Two side plates clamp a stack of folding tools at each end of a pocket tool. This piece is the axle that the tools turn on, and it takes the clamping screw.

Measured from the seat in the rear plate:
- The rear plate fills 0 to 6.8 mm and the front plate 23.1 to 29.9 mm. Both have holes 5.9 mm round with flats 5.1 mm apart.
- An M4 x 10 screw enters from the front, with its head on the front seat at 29.9 mm. Tightening may bring the seats 0.3 mm closer, and all the pull must go through the stack.
- Tool eyes with a 6.1 mm bore turn on it. Washers between them key on the same flats.
- The rear seat is a counterbore 8.2 mm wide.
- One key on the screw must be enough to set the pivot.
- Pull along the axis: about 1 kN in hard use.
- Wet use; 200,000 a year.

The pull must reach the stack, so the nut may never meet the screw's head. At 29 mm under its own head it ends 0.9 mm short, and still 0.6 mm short when the seats have closed by 0.3 mm.

It is cold headed in 23MnB4 with the flats formed in the die, then drilled, tapped, hardened and nickel plated. The flats, 5 mm apart on a 5.8 mm shank, run the whole length, so they key in both plates and in every flat washer. The head can therefore be a plain 7.6 mm button without a socket.

The thread is 11 mm deep and takes 9.1 mm of screw; the drill runs 2 mm further for the tap's lead. The flats leave a wall of only 0.5 mm over the thread. The section there is still about 12 mm², so 1 kN gives some 83 MPa.

The part in FreeCAD (millimetres):

```python
"""Sleeve nut. It ends short of the screw's head, so that the screw's pull goes through the stack. Its flats hold it, so its head is plain.

The rear seat is at z = 0, and the shank runs forward from it along -z.
"""

import math

import FreeCAD as App
import Part
from FreeCAD import Vector

HEAD_D = 7.6
HEAD_H = 2.2
HEAD_RIM = 0.4
HEAD_TOP = 3.6
THREAD = 4
PITCH = 0.7
SLEEVE_D, SLEEVE_L, TAP_DEPTH, DRILL_DEPTH = 5.8, 29, 11, 13  # a sleeve nut is the axle
FLATS = 5
TIP_BREAK = 0.2  # on the sleeve's end


def crown_arc(start, end, radius):
    chord = end - start
    sagitta = radius - math.sqrt(radius**2 - (chord.Length / 2) ** 2)
    outward = Vector(0, chord.z, -chord.y).normalize()
    middle = (start + end) * 0.5 + outward * sagitta
    return Part.Arc(start, middle, end).toShape()


def make_sleeve_blank():
    rim = Vector(0, HEAD_D / 2, HEAD_RIM)
    top = Vector(0, HEAD_TOP / 2, HEAD_H)
    outline = Part.makePolygon([
        top,
        Vector(0, 0, HEAD_H),
        Vector(0, 0, -SLEEVE_L),
        Vector(0, SLEEVE_D / 2 - TIP_BREAK, -SLEEVE_L),
        Vector(0, SLEEVE_D / 2, -SLEEVE_L + TIP_BREAK),
        Vector(0, SLEEVE_D / 2, 0),
        Vector(0, HEAD_D / 2, 0),
        rim,
    ])
    profile = Part.Wire(outline.Edges + [crown_arc(rim, top, HEAD_D / 2)])
    blank = Part.Face(profile).revolve(Vector(0, 0, 0), Vector(0, 0, 1), 360)
    for y in (FLATS / 2, -FLATS / 2 - SLEEVE_D):
        flat = Part.makeBox(SLEEVE_D, SLEEVE_D, SLEEVE_L, Vector(-SLEEVE_D / 2, y, -SLEEVE_L))
        blank = blank.cut(flat)
    return blank


tip = Vector(0, 0, -SLEEVE_L)
nut = make_sleeve_blank()
nut = nut.cut(Part.makeCylinder(THREAD / 2, TAP_DEPTH, tip))
nut = nut.cut(Part.makeCylinder((THREAD - PITCH) / 2, DRILL_DEPTH, tip))

result = nut
Part.show(result)
```
